Two satellite aerials stand at the rear corners of a robot's roof, each on a 16 mm stalk with an M6 thread in its end, and each needs a foot, 40 a year. Measured from the corner's centre and the top of the roof skin, the stalk stands at radius 123 mm and height 29 mm; a trim cover slopes from 23 mm high at radius 84 mm to 4 mm at 114 mm, with a window of 18 × 30 mm at radius 95 mm, and below it the 3.2 mm skin and a 5 mm plate have three 5 mm holes in a row across that radius, 9 mm apart, the middle one for a 2.5 mm cable. Aerial and stalk weigh about 0.5 kg, centred about 100 mm above the skin, with 3 g shocks and rain.

The trim cover is thin and shouldn't carry an aerial. So the foot has a leg of 16 × 28 mm that goes through the window, 1 mm clear all round, and stands on the skin over the plate. Above it a tapered arm reaches out to the stalk, with its underside cut 0.4 mm clear of the sloping cover, a gap for sealant.

Two tapping screws come up through plate and skin into 3.3 mm holes, 19 mm deep, on either side of the cable's 5 mm hole. The M6 screw for the stalk sits in an 11 mm counterbore from below, under 12 mm of solid material, so no head shows and no water stands on it. The load, 0.5 kg at 3 g, is only 15 N, but sideways it acts about 100 mm above the skin and tips the foot with 1.5 N m. Over the leg's long edge, 8 mm from the screws, that pulls each screw with about 95 N. A 4.2 mm screw, 16 mm deep, then shears the PA12 round it at under 1 MPa, and the leg bends at 1.3 MPa. PA12 bears over 40 MPa in tension, so both hold.

A leg, a sloped underside and holes from below would need a complicated mould. Sintered PA12 gives them in one piece, which is then filled and painted.

The model, in CadQuery:

```python
"""Antenna foot."""

import math
import cadquery as cq

CABIN_TOP = 657
CABIN_CORNER = (114, 166, 124)  # centre and radius
BEDDING = 0.2  # of glue or sealant, on the free side of a formed sheet
FOAM = (6, 4)  # a gasket's height, free and squeezed
BORDER = (-10, -40, 680)  # size at its foot and at its top, beyond the cabin's; height
ANTENNA_REACH = 123  # from the centre of the cabin's corner
ANTENNA_LEG, LEG_HOLE = (16, 28, 4, (95, 0)), 5  # it passes the trim cover's window and stands on the roof skin, over the plate
STALK = (16, 686, 743)  # diameter, foot, top
SIDES = (-1, 1)  # right, left; front, rear

CLEAR = {2.5: 2.9, 3: 3.4, 4: 4.5, 5: 5.5, 6: 6.6, 8: 9}

BORDER_FOOT = CABIN_TOP + FOAM[1]
BORDER_SLOPE = math.atan2(BORDER[2] - BORDER_FOOT, BORDER[0] - BORDER[1])
ANTENNA_LEAD = [ANTENNA_LEG[3]]
LEG_SCREWS = [(ANTENNA_LEG[3][0], side * 9) for side in SIDES]


def border_skin(depth=0.0, foot=BORDER_FOOT):
    """The trim cover's round corner, about the corner's centre."""
    grow = lambda z: BORDER[0] - (z - BORDER_FOOT) / math.tan(BORDER_SLOPE) - depth / math.sin(BORDER_SLOPE)
    top = BORDER[2] - depth
    return (
        cq.Workplane("XZ")
        .moveTo(0, foot)
        .lineTo(-CABIN_CORNER[2] - grow(foot), foot)
        .lineTo(-CABIN_CORNER[2] - grow(top), top)
        .lineTo(0, top)
        .close()
        .revolve(360, (0, 0), (0, 1))
        .edges(">Z")
        .fillet(7 - depth)
    )


STALK_SPOT = [(ANTENNA_REACH, 0)]


def make_antenna_foot():
    """Drawn with x outward from the corner's centre and the top of the roof skin at z = 657. Sealant closes the gap to the trim cover (BORDER) and that round the cable."""
    heel, toe = ANTENNA_LEG[3][0] - 11, ANTENNA_REACH + 13
    width, depth, radius, centre = ANTENNA_LEG
    leg = (
        cq.Workplane("XY", origin=(*centre, CABIN_TOP))
        .rect(width, depth)
        .extrude(STALK[1] - 3 - CABIN_TOP)
        .edges("|Z")
        .fillet(radius)
    )
    foot = (
        cq.Workplane("XY", origin=(0, 0, CABIN_TOP + 9))
        .polyline([(heel, -19), (toe, -13), (toe, 13), (heel, 19)])
        .close()
        .extrude(STALK[1] - CABIN_TOP - 9)
        .edges("|Z and <X")
        .fillet(7)
        .edges("|Z and >X")
        .fillet(12)
        .faces(">Z")
        .edges()
        .fillet(3)
        .cut(border_skin(-2 * BEDDING))
        .union(leg)
    )
    return (
        foot.copyWorkplane(cq.Workplane("XY", origin=(0, 0, CABIN_TOP)))
        .pushPoints(STALK_SPOT)
        .circle(CLEAR[6] / 2)
        .cutBlind(STALK[1] - CABIN_TOP)
        .pushPoints(STALK_SPOT)
        .circle(11 / 2)
        .cutBlind(STALK[1] - 12 - CABIN_TOP)
        .pushPoints(ANTENNA_LEAD)
        .circle(LEG_HOLE / 2)
        .cutBlind(STALK[1] - CABIN_TOP)
        .pushPoints(LEG_SCREWS)
        .circle(3.3 / 2)
        .cutBlind(19)
    )


result = make_antenna_foot()
```
